An idler at the end of a conveyor lane is a steel tube that turns on a fixed axle, and this part carries the tube on one of its two 6204 bearings (20 x 47 x 14 mm, inner ring 28.6 mm across). The tube is bored to 75 mm from its end down to a ledge, 82 mm from the idler's middle, where the bore narrows to 72 mm; the bearing's outer face must lie 100 mm from the middle. Each bearing takes 480 N of belt pull, always in the same direction while the tube turns, and a spring on the axle presses it toward the middle with 100 N. The idler runs 4,000 h a year in warm, dusty air without greasing, and 160 of these parts are needed a year.

The tube must run true on its bearing, so the rim and the bearing's seat are turned in one chucking. Free-cutting steel suits a part that is all turning and no welding; it is zinc plated, with the seats masked.

- **Rim:** 75.06 mm, a press fit of 0.06 mm in the tube, with a 0.5 mm chamfer to start it. It bottoms on the tube's ledge, which sets its place and takes the spring's 100 N.
- **Bearing seat:** 46.98 mm, also a press fit. The outer ring turns under a pull of fixed direction and would creep in a loose seat.
- **Length:** 18 mm, made up of 14 mm for the bearing, flush with the outer face, and a 4 mm floor behind it. The belt's pull thus acts within the length of the press fit.
- **Bore:** 38 mm through the floor leaves a 4.5 mm shoulder for the outer ring and stays well clear of the inner one.

CAD program (CadQuery, mm):

```python
"""Idler hub. Pressed into the tube; z = 0 is its outer face."""

import cadquery as cq

BEARING_D = 47
BEARING_W = 14
HOUSING_SEAT_D = BEARING_D - 0.02
LEAD_IN = 0.5
IDLER_SEAT_D = 75
HUB_L = 18
HUB_PRESS = 0.06
HOLDER_BORE = 38

result = (
    cq.Workplane("XY")
    .circle((IDLER_SEAT_D + HUB_PRESS) / 2)
    .extrude(-HUB_L)
    .faces("<Z")
    .edges()
    .chamfer(LEAD_IN)
    .faces(">Z")
    .workplane(origin=(0, 0, 0))
    .cboreHole(HOLDER_BORE, HOUSING_SEAT_D, BEARING_W)  # housing seat 6204
    .faces(">Z")
    .edges()
    .chamfer(LEAD_IN)
)
```
